Job: hold camera and video unit in the nose of a small drone. Datum is the rotor centre on the ground, y toward the tail, z up, mm.

- Camera: 20 wide, 19.5 high, tilting 0 to 30° up about y −62.3, z 20.3. A rubber damper each side has a body that fills a 10.5 opening through the cage, keyed at its rim, centred at y −63.7, z 21.4, and a 14 flange, 0.85 thick, inside.
- Video unit: 14.5 wide, 32.5 long, 30.5 high, centred at y −33, z 22; M1.6 threads in its sides at (−45.75, 9.25) and (−20.25, 34.75). It gives off 9 W. USB and card slots face up; an antenna socket faces each side at (−44.5, 22).
- Mounts: guard posts at (±12.5, −50.5), z 16.3; M2 screws from below at (±12.3, −22), z 26.
- Side fairings: M1.6 screws from above at (±11.1, −29.5), seated at z 36.2.

A 10 g bump puts 3.6 N on it from its contents. Keep behind y −81. 20,000 a year; price matters.

Nine watts in a closed plastic shell would have nowhere to go, so this is aluminium. Milling it from a block would take several set-ups and turn most of the metal to chips. At 20,000 a year I die-cast it in A380.

It is a tunnel open below and at both ends, with side walls about 1.8 mm thick beside the video unit, less in a sunken panel, and 1° of draft. A slide on each side forms the window to the antenna socket and the damper's seat. The two roof windows, the longer one over the USB and card slots, narrow downward by 6.5°, so that the casting lets go of the die as it shrinks. Edges straight along the pull would drag on the die and the slides, and the shallower the edge, the more draft it needs: the fork for the lens has 7°, opening upward, and the side windows have 9° and the sunken panels, under 1 mm deep, 15°, both opening outward.

A cast wall can't grip a 14.5 mm unit closely. Four seats are therefore cast with at least 0.25 mm of stock each and milled to 14.6 mm apart. The cheeks widen to 21.9 mm inside, for the camera and two flanges.

Lugs take the mounts: 2 mm thick at the guard, 4 mm and tapped M2 at the plate, 3.8 mm and tapped M1.6 for the fairings. A fork in the sloping roof lets the lens swing up.

The model, in CadQuery:

```python
"""Nose cage."""

from math import hypot, radians, tan
import cadquery as cq

SIDES = (1, -1)
DRAFT = 1
M2 = 2
M2_CLEAR = 2.2
M16 = 1.6
M16_CLEAR = 1.8
SUNK_D = 3.2
PLATE_TOP = 26
FRONT_POST = (12.5, -50.5)
CAGE_FOOT = (12.3, -22)
FRONT_POST_TOP = 16.3
ROOF_TOP, ROOF_T, CAGE_REAR, CAGE_WALL = 39.8, 2.3, -17, 1.7
CAGE_IN, CAGE_OUT, CHEEK_IN, CHEEK_OUT = 7.95, 9.75, 10.95, 13.7
BROW, NOSE_TIP, CHIN = (-53, ROOF_TOP), (-74, 30.8), (-78.5, 18.8)
CROWN, TEMPLE, JAW = (9.5, -58.3, 37.5), (13.4, -63.1, 32), (13.4, -56.7, 28)  # corners of the bevels over a cheek
CAGE_BELLY = [CHIN, (-76.2, 15.8), (-70.6, 13.6), (-52.5, 13.6), (-52, 7.2), (-43.3, 7.2)]
CAGE_WINDOW = [(-43.3, 7.2), (-43.3, 11.8), (-48, 12.3), (-47.7, 21), (-44, 28.5), (-37, 31.5), (-28, 22)]
CAGE_BACK = [(CAGE_REAR, ROOF_TOP), (CAGE_REAR - 1.1, CAGE_BELLY[-1][1])]
CAGE_PANEL = [(-50, 32.4), (-27, 32.4), (-27, 19.5), (-50, 19.5)]
ROOF_WINDOWS, ROOF_WINDOW_W, ROOF_WINDOW_R = ((-41.2, -22.8), (-49.7, -46.1)), 14.4, 1.2
ROOF_WINDOW_DRAFT = 6.5  # the windows narrow downward, so that the casting leaves the die
FORK_DRAFT, WINDOW_DRAFT, PANEL_DRAFT = 7, 9, 15  # the shallower the edge, the more it needs
FORK = [(4.7, -58), (8.3, -64.8), (12, -73), (12, -90)]
EAR_T, FOOT_T, FAIRING_SCREW = 2, 4, (11.1, -29.5)
DAMPER_AT = (-63.7, 21.4)
DAMPER_D = 10.5
DAMPER_KEY_ANGLE = 62
VIDEO_H = 30.5
VIDEO_T = 14.5
VIDEO_PITCH = 25.5
VIDEO_SEAT_X, VIDEO_GAP, VIDEO_BAY, PAD_STOCK = 9.4, 0.25, VIDEO_T + 0.1, 0.25
VIDEO_PADS = ((-50, -42.8, CAGE_BELLY[-1][1]), (-22.3, -17.9, 32))  # from y, to y, and the lower end; milled to VIDEO_BAY
VIDEO_AT = (-33, ROOF_TOP - ROOF_T - VIDEO_GAP - VIDEO_H / 2)
VIDEO_SCREWS = [(VIDEO_AT[0] + s * VIDEO_PITCH / 2, VIDEO_AT[1] + s * VIDEO_PITCH / 2) for s in SIDES]
FAIRING_WALL = 1.1
FAIRING_TOP = 37.3


def both(half):
    """A closed outline from its +x half."""
    return [*half, *[(-x, y) for x, y in reversed(half) if x]]


def pair(spot):
    return [(s * spot[0], spot[1]) for s in SIDES]


def counterclockwise(points):
    area = sum(a[0] * b[1] - a[1] * b[0] for a, b in zip(points, [*points[1:], points[0]]))
    return list(points) if area > 0 else list(points[::-1])


def grown(points, d):
    """An outline with every edge moved outward by d."""
    points = counterclockwise(points)
    moved = []
    for (x0, y0), (x, y), (x1, y1) in zip([points[-1], *points[:-1]], points, [*points[1:], points[0]]):
        a, b = hypot(x - x0, y - y0), hypot(x1 - x, y1 - y)
        ax, ay, bx, by = (y - y0) / a, (x0 - x) / a, (y1 - y) / b, (x - x1) / b
        k = d / (1 + ax * bx + ay * by)
        moved.append((x + k * (ax + bx), y + k * (ay + by)))
    return moved


def outline(points, radius=0, corners=()):
    """A polygon, rounded at the vertices nearest to the given corners, or at all of them."""
    points = counterclockwise(points)
    sketch = cq.Sketch().polygon([*points, points[0]])
    if radius:
        chosen = None
        for x, y in corners:
            near = cq.selectors.NearestToPointSelector((x, y, 0))
            chosen = chosen + near if chosen else near
        sketch = sketch.vertices(chosen).fillet(radius).reset()
    return sketch


def across(points, x0, x1):
    """A side profile (y, z), run from x0 to x1."""
    return cq.Workplane("YZ", origin=(x0, 0, 0)).polyline(points).close().extrude(x1 - x0)


def tapered(points, z0, z1, angle=DRAFT, radius=0):
    """A plan at z0, drawn up or down to z1 and narrowing on the way."""
    return cq.Workplane("XY", origin=(0, 0, z0)).placeSketch(outline(points, radius)).extrude(z1 - z0, taper=angle)


def facet(a, b, c, inset=0):
    """The plane through three corners, its normal pointing up and out."""
    a, b, c = cq.Vector(*a), cq.Vector(*b), cq.Vector(*c)
    normal = (b - a).cross(c - a).normalized()
    normal = normal * (1 if normal.z > 0 else -1)
    return cq.Plane(origin=a - normal * inset, normal=normal)


def cage_facets(inset=0):
    """The two bevels over each cheek."""
    planes = []
    for s in SIDES:
        crown, temple, jaw = ((s * x, y, z) for x, y, z in (CROWN, TEMPLE, JAW))
        planes += [facet(crown, temple, (temple[0], NOSE_TIP[0], NOSE_TIP[1] - 0.4), inset), facet(crown, temple, jaw, inset)]
    return planes


def above(plane):
    """All that lies outside a bevel."""
    return cq.Workplane(plane).rect(240, 240).extrude(100)


def beyond(plane, x0, x1):
    """What lies outside a bevel, between x0 and x1 on its own side of the nose."""
    side = 1 if plane.origin.x > 0 else -1
    return above(plane).intersect(across([(-90, 0), (-30, 0), (-30, 50), (-90, 50)], side * x0, side * x1))


def video_pads(y0, y1, low):
    """Seats for the video unit with their machining stock, from the ceiling down to a lead-in."""
    top = ROOF_TOP - ROOF_T + 0.5
    face, root = VIDEO_BAY / 2 - PAD_STOCK - (top - low) * tan(radians(DRAFT)), CAGE_OUT - 0.3
    pad = tapered([(face, y0), (root, y0), (root, y1), (face, y1)], top, low - 0.1)
    lead_in = (
        cq.Workplane("XZ")
        .polyline([(VIDEO_BAY / 2 + 1, low - 0.4), (0, low - 0.4), (0, low + 0.6 + VIDEO_BAY / 2)])
        .close()
        .extrude(60)
    )
    return pad.cut(lead_in).mirror("YZ", union=True)


def cage_room():
    """The tunnel for the video unit and the camera as cast, open below, at both ends and in the fork."""
    spread = (FRONT_POST_TOP - 4) * tan(radians(DRAFT))
    ceiling, fall = ROOF_TOP - ROOF_T, (BROW[1] - NOSE_TIP[1]) / (BROW[0] - NOSE_TIP[0])
    room = across([(0, 0), (0, ceiling), (BROW[0] - 1, ceiling), (-90, ceiling - fall * (90 + BROW[0] - 1)), (-90, 0)], -20, 20)
    for plane in cage_facets(CAGE_WALL)[::2]:
        room = room.cut(above(plane))
    for plane in cage_facets(CAGE_WALL - 0.3)[1::2]:
        room = room.cut(beyond(plane, CAGE_IN + 0.3, 20))

    # from below the roof's tip, opening upward
    fork_low, fork_top = NOSE_TIP[1] - 3, ROOF_TOP + 1
    opening = (fork_top - fork_low) * tan(radians(FORK_DRAFT))
    room = room.union(tapered(grown(both(FORK), opening), fork_top, fork_low, FORK_DRAFT, 1 + opening))

    # between the cheeks, and on between the side walls
    cheeks = both([(CHEEK_IN + spread, -86), (CHEEK_IN + spread, -55.2), (2 * CAGE_IN - CHEEK_IN + spread, -48)])
    walls = both([(CAGE_IN + spread, -70), (CAGE_IN + spread, CAGE_REAR + 4)])
    room = room.intersect(tapered(cheeks, 4, ROOF_TOP + 2).union(tapered(walls, 4, ROOF_TOP + 2)))
    for y0, y1, low in VIDEO_PADS:
        room = room.cut(video_pads(y0, y1, low))
    return room


def slide_cores(points, x0, x1, true_x, angle, radius=0, corners=()):
    """What the slides form: a side view run from x0 to x1, true to size at true_x and opening outward."""
    spread = (x1 - true_x) * tan(radians(angle))
    sketch = outline(grown(points, spread), radius + spread if radius else 0, corners)
    core = cq.Workplane("YZ", origin=(x1, 0, 0)).placeSketch(sketch).extrude(x0 - x1, taper=angle)
    return core.mirror("YZ", union=True)


def damper_cores(x0, x1, true_x):
    """The damper's body and key, opening outward."""
    spread = (x1 - true_x) * tan(radians(DRAFT))
    seat = cq.Workplane("YZ", origin=(x1, *DAMPER_AT)).transformed(rotate=(0, 0, DAMPER_KEY_ANGLE))
    body = seat.circle(DAMPER_D / 2 + spread).extrude(x0 - x1, combine=False, taper=DRAFT)
    key_plan = cq.Sketch().rect(2.6 + 2 * spread, 1.8 + 2 * spread).vertices().fillet(0.6 + spread).reset()
    key = seat.center(DAMPER_D / 2 - 0.3, 0).placeSketch(key_plan).extrude(x0 - x1, combine=False, taper=DRAFT)
    return body.union(key).mirror("YZ", union=True)


def ears(spot, r, z0, z1):
    """Round-ended lugs that stand out from the cage's walls."""
    root, (x, y) = CAGE_OUT - 1.2, spot
    return (
        cq.Workplane("XY", origin=(0, 0, z0))
        .moveTo(root, y - r)
        .lineTo(x, y - r)
        .threePointArc((x + r, y), (x, y + r))
        .lineTo(root, y + r)
        .close()
        .extrude(z1 - z0, taper=2)
        .mirror("YZ", union=True)
    )


CAGE_EARS = [(FRONT_POST, 2.4, FRONT_POST_TOP, FRONT_POST_TOP + EAR_T), (CAGE_FOOT, 2.1, PLATE_TOP, PLATE_TOP + FOOT_T), (FAIRING_SCREW, 1.8, 32.4, FAIRING_TOP - FAIRING_WALL)]


def drawn(half):
    """A plan drawn both ways from the parting plane."""
    return tapered(both(half), FRONT_POST_TOP, ROOF_TOP + 1).union(tapered(both(half), FRONT_POST_TOP, 5))


def make_nose_cage():
    """Die-cast A380, with a slide on each side. Its walls lean in by the draft"""
    cage = drawn([(CHEEK_OUT, -84), (CHEEK_OUT, -56.5), (CAGE_OUT - 1.6, -49.5)])
    for plane in cage_facets()[1::2]:
        cage = cage.cut(above(plane))
    cage = cage.union(drawn([(CAGE_OUT, -70), (CAGE_OUT, CAGE_REAR + 2)]))
    for plane in cage_facets()[::2]:
        cage = cage.cut(above(plane))
    side = outline([*CAGE_BACK[::-1], BROW, NOSE_TIP, *CAGE_BELLY], 20, [BROW])
    cage = cage.intersect(cq.Workplane("YZ").placeSketch(side).extrude(20, both=True))

    # roof edge chamfer, the bevel that clears the camera's view, and the sunken side panel
    for s in SIDES:
        chamfer = (
            cq.Workplane("XZ", origin=(0, -10, 0))
            .polyline([(s * 8.3, ROOF_TOP + 0.1), (s * 10.3, ROOF_TOP + 0.1), (s * 10.3, ROOF_TOP - 1.9)])
            .close()
            .extrude(48)
        )
        bevel = facet((s * 12, *NOSE_TIP), (s * 12.3, *CHIN), (s * 10.7, NOSE_TIP[0] + 1.3, NOSE_TIP[1]))
        cage = cage.cut(chamfer).cut(beyond(bevel, CHEEK_IN - 0.6, 20))
    cage = cage.cut(slide_cores(CAGE_PANEL, CAGE_OUT - 0.7, CAGE_OUT + 0.1, CAGE_OUT, PANEL_DRAFT))
    for spot, r, z0, z1 in CAGE_EARS:
        cage = cage.union(ears(spot, r, z0, z1))

    cage = cage.cut(cage_room())
    for y0, y1 in ROOF_WINDOWS:
        window = cq.Sketch().rect(ROOF_WINDOW_W, y1 - y0).vertices().fillet(ROOF_WINDOW_R).reset()
        cage = cage.cut(
            cq.Workplane("XY", origin=(0, (y0 + y1) / 2, ROOF_TOP)).placeSketch(window).extrude(-ROOF_T, taper=ROOF_WINDOW_DRAFT)
        )

    # side windows: the arched part, and the part that runs out below and behind the wall
    (ax, ay), (bx, by), (cx, cy), (dx, dy) = CAGE_WINDOW[1], CAGE_WINDOW[2], CAGE_WINDOW[5], CAGE_WINDOW[6]
    arch = [(2 * ax - bx, 2 * ay - by), *CAGE_WINDOW[2:6], (2 * dx - cx, 2 * dy - cy)]
    run_out = [(ax, 0), (CAGE_REAR + 4, 0), (CAGE_REAR + 4, dy), (ax, dy)]
    cage = cage.cut(slide_cores(arch, CAGE_IN - 2, CAGE_OUT + 0.1, CAGE_OUT, WINDOW_DRAFT, 3, CAGE_WINDOW[3:6]))
    cage = cage.cut(slide_cores(run_out, CAGE_IN - 2, CAGE_OUT + 0.1, CAGE_OUT, WINDOW_DRAFT))
    cage = cage.cut(damper_cores(CHEEK_IN - 0.5, CHEEK_IN + 4.5, CHEEK_IN))

    # machining
    for y0, y1, _ in VIDEO_PADS:
        bay = cq.Workplane("XY", origin=(0, (y0 + y1) / 2, ROOF_TOP - ROOF_T)).rect(VIDEO_BAY, 8).extrude(-ROOF_TOP)
        cage = cage.cut(bay)
    for (spot, _, z0, z1), d in zip(CAGE_EARS, (M2_CLEAR, M2, M16)):
        cage = cage.cut(cq.Workplane("XY", origin=(0, 0, z0)).pushPoints(pair(spot)).circle(d / 2).extrude(z1 - z0))
    sunk = [(0, 1), (SUNK_D / 2, 1), (SUNK_D / 2, 0), (M16_CLEAR / 2, -(SUNK_D - M16_CLEAR) / 2), (M16_CLEAR / 2, -2.2), (0, -2.2)]
    for y, z in VIDEO_SCREWS:
        screw = (
            cq.Workplane("XY", origin=(0, y, z))
            .polyline([(VIDEO_SEAT_X + h, r) for r, h in sunk])
            .close()
            .revolve(360, (0, 0, 0), (1, 0, 0))
        )
        cage = cage.cut(screw.mirror("YZ", union=True))
    return cage


result = make_nose_cage()
```
